Design the sliding seal between the two telescoping suction tubes of a reagent pump. It is fixed for good to the upper end of the inner tube and moves inside the outer one. Once the liquid falls below the outer tube's end, any leak here lets the pump draw air.

Datum: the inner tube's upper end face.

- Inner tube: FEP, 6 mm outside, 5 mm bore.
- Outer tube: FEP, 7 mm bore.
- Clear way for the liquid: at least 3 mm across.

The user sets the depth by pulling or pushing the inner tube by hand, with about 10 N, and it must then stay put. Filling suction is about 0.1 bar. The joint lies in water, ethanol, acetone or hydrochloric acid and is steamed in place at 121 °C. One goes in each of the 8,000 pumps we build a year.

The seal has to grip and slide in the same bore, so it works by a light interference. A land 7.2 mm across and 3 mm long runs in the 7 mm bore. Beyond it the plug narrows to 6.6 mm over another 3 mm, which leads it into the tube.

Suction lifts the plug with 38.5 mm² × 0.01 N/mm² = 0.4 N, far below the 10 N it takes to slide it, so the setting holds.

The material is FEP, like both tubes. It resists the liquids, expands with the outer tube in steam, and can be welded to the inner one. An adhesive would be doubtful on FEP and in solvents.

Below the land a spigot 5.2 mm across and 5 mm long presses into the inner tube's 5 mm bore and holds the plug straight for welding. The land's shoulder sits on the tube's end.

The bore is 3.7 mm at the spigot, which leaves a wall of about 0.7 mm there, and widens to 4.1 mm at the top. The mould parts at the shoulder, so no seam crosses the sealing land.

The model, in CadQuery:

```python
"""Tube plug. Its origin lies on the sliding tube's top end; its land seals and grips in the filling tube."""

import cadquery as cq

GRIP = 0.2  # interference of push fits that seal
DIP_D = 9
DIP_WALL = 1
SLIDE_BORE = 5
SLIDE_PLUG_H, SLIDE_PLUG_LAND, SLIDE_SPIGOT_D, SLIDE_SPIGOT_L, SLIDE_PLUG_BORE = 6, 3, SLIDE_BORE + GRIP, 5, 3.7
DIP_BORE = DIP_D - 2 * DIP_WALL


def section(*points):
    """A half section to revolve about z, from corners (radius, height)."""
    return cq.Workplane("XZ").polyline(points).close()


land, spigot, bore = (DIP_BORE + GRIP) / 2, SLIDE_SPIGOT_D / 2, SLIDE_PLUG_BORE / 2
plug = section(
    (bore, -SLIDE_SPIGOT_L),
    (spigot - 0.2, -SLIDE_SPIGOT_L),
    (spigot, 1 - SLIDE_SPIGOT_L),
    (spigot, 0),
    (land, 0),
    (land, SLIDE_PLUG_LAND),
    (land - 0.3, SLIDE_PLUG_H),
    (bore + 0.2, SLIDE_PLUG_H),
).revolve(360, (0, 0, 0), (0, 1, 0))

result = plug
```
